Five fixed cross axles carry the free wheels of a toy rover, so 250,000 are needed a year. From the middle of the toy, each passes 3.1 mm holes in plastic walls, which support it out to 59.8 mm on both sides. A wheel with a 3.2 mm bore runs on each end, centred at 71.5 mm, with its outer face at 76.3 mm; it needs 0.3 mm of play. Its hub begins at 61.3 mm, up to 0.9 mm off the wall. Push-on retainers 0.9 mm high hold the wheels, and their claws spring in to 2.5 mm diameter. The tracks end at 80 mm, and nothing may stick out beyond them. A leaning child can put 28 N on one wheel. The axle is pushed through both walls from one side, and it must not rust in a damp playroom.

The bores call for a 3 mm axle, and the load allows it. A wheel's 28 N acts 11.7 mm beyond the wall's support, or 13.2 mm when the axle has slid 1.2 mm toward that side and the wheel has taken up its 0.3 mm. So the bending stress is at most 28 x 13.2 / 2.65 = 139 MPa, well within drawn low-carbon steel.

The length is 157 mm, so each end stands 1.5 mm inside the track's edge while the axle is central. It needs this room, because the axle is loose in the walls: pushed at one end, it slides up to 0.3 + 0.9 = 1.2 mm before the retainer and wheel at that end stop it on the wall. Its other end is then still 0.3 mm inside the track's edge, where an axle of 159 mm would stick out 0.7 mm beyond it. A groove 2.5 mm across and 0.75 mm wide starts 1 mm from each end. Its outer flank lies 77.5 mm from the middle, where the retainer's claws end when its rim stands at 76.6 mm. The wheel then has its 0.3 mm. The grooves lie outside the wheels, where the axle bends no more.

Wire is cut off and pointed on a header, and the grooves are rolled. This wastes no metal and suits the number. The 0.3 mm points lead the axle into the second wall. Zinc plating keeps rust away.

CAD program (CadQuery, mm):

```python
"""Axle. It lies along z with one end at z = 0; the middle of the toy is at half its length."""

import cadquery as cq

TRACK_Y = 71.5
RIM_W = 9.6
WHEEL_PLAY = 0.3
AXLE_D = 3
AXLE_L = 157  # its ends stay inside the tracks' edges when it slides 1.2 mm
PUSH_NUT = (8, 0.25, 0.9)  # across, sheet, height; its four claws drop into a groove of the axle
PUSH_NUT_Y = TRACK_Y + RIM_W / 2 + WHEEL_PLAY
CLIP_GROOVE_D = 2.5
CLIP_GROOVE_W = 0.75

AXLE_GROOVES = [AXLE_L / 2 + side * (PUSH_NUT_Y + PUSH_NUT[2] - CLIP_GROOVE_W / 2) - CLIP_GROOVE_W / 2 for side in (-1, 1)]

shaft = cq.Workplane("XY").circle(AXLE_D / 2).extrude(AXLE_L).faces("<Z or >Z").edges().chamfer(0.3)

for z in AXLE_GROOVES:
    groove = cq.Workplane("XY", origin=(0, 0, z)).circle(AXLE_D).circle(CLIP_GROOVE_D / 2).extrude(CLIP_GROOVE_W)
    shaft = shaft.cut(groove)

result = shaft
```
